A robot turns its tool through a shaft that must change length as the tool moves. The shaft is two equal bars side by side, 21 mm between centres and pointing opposite ways. You design the bar.

Each bar starts 18 mm from the centre of its own cardan joint. At its far end it carries a plastic block 24 mm long, flush with the end, which slides along the other bar. The distance between the cardan centres runs from 544 to 924 mm. A 4 mm buffer lies at the foot of each bar, and the far bar's end must not reach it. Blocks must overlap neither each other nor the buffer.

The torque in the bars is 25 N m at peak, passed through the sliding blocks. Block and joint are each fixed by a 4 mm cross pin, halfway along the block and halfway along the joint's spigot. That spigot, 11.9 mm across and 20 mm long, is glued into the bar's bore. A glued plug of the same size shuts the bore at the far end. The bars swing fast above food, run dry and are hosed down. We need 160 a year.

Length comes first. Closed, the shaft measures L + 18 + 18 + 4 mm, which must stay under 544. Open, it reaches 2 × (18 + L − 24), which must exceed 924. So L lies between 468 and 504 mm; 474 mm gives a range of 514 to 936 mm.

I use drawn titanium grade 2 tube, sawn to length: light, and safe in the wash without a coating. At 18 mm across, the two bars keep 3 mm between them for the jet.

Four grooves, 5 mm wide and 2 mm deep, run the whole length. Open grooves rinse clean. Two opposite ones drive; if one block carries everything, their flanks bear about 43 MPa. The bore is 12 mm, so 1 mm of wall is left under each groove. There the torsion is 25,000 / (2 × π × 6.5² × 1) = 94 MPa, which titanium carries. The pin holes lie between the grooves, in the full 3 mm wall.

CAD program (CadQuery, mm):

```python
"""Sliding bar. z = 0 is its end at the cardan joint, 18 mm from the joint's centre; the block sits at the other end."""

import cadquery as cq

FLATS = range(0, 360, 90)
BAR_SPIGOT_L = 20
PIN_D = 4
BAR_D = 18
BAR_WALL = 3
BAR_L = 474
BAR_GROOVE, BAR_FLOOR, BAR_TURN = 5, 7, 45
BLOCK_H = 24


def bar_profile(play=0, key_plays=(0, 0)):
    """The two grooves on x carry the torque."""
    profile = cq.Sketch().circle(BAR_D / 2 + play)
    for angle, key_play in zip(FLATS, key_plays):
        profile = (
            profile.parray(BAR_FLOOR + play + 2, angle, 360, 2)
            .rect(4, BAR_GROOVE - 2 * key_play, mode="s")
            .reset()
        )
    return profile


BAR_PINS = (BAR_SPIGOT_L / 2, BAR_L - BLOCK_H / 2)

pin_holes = (
    cq.Workplane("XZ")
    .pushPoints([(0, z) for z in BAR_PINS])
    .circle(PIN_D / 2)
    .extrude(BAR_D, both=True)
    .rotate((0, 0, 0), (0, 0, 1), -BAR_TURN)
)

bar = (
    cq.Workplane("XY")
    .placeSketch(bar_profile())
    .extrude(BAR_L)
    .faces("<Z")
    .workplane()
    .hole(BAR_D - 2 * BAR_WALL)
    .cut(pin_holes)
)

result = bar
```
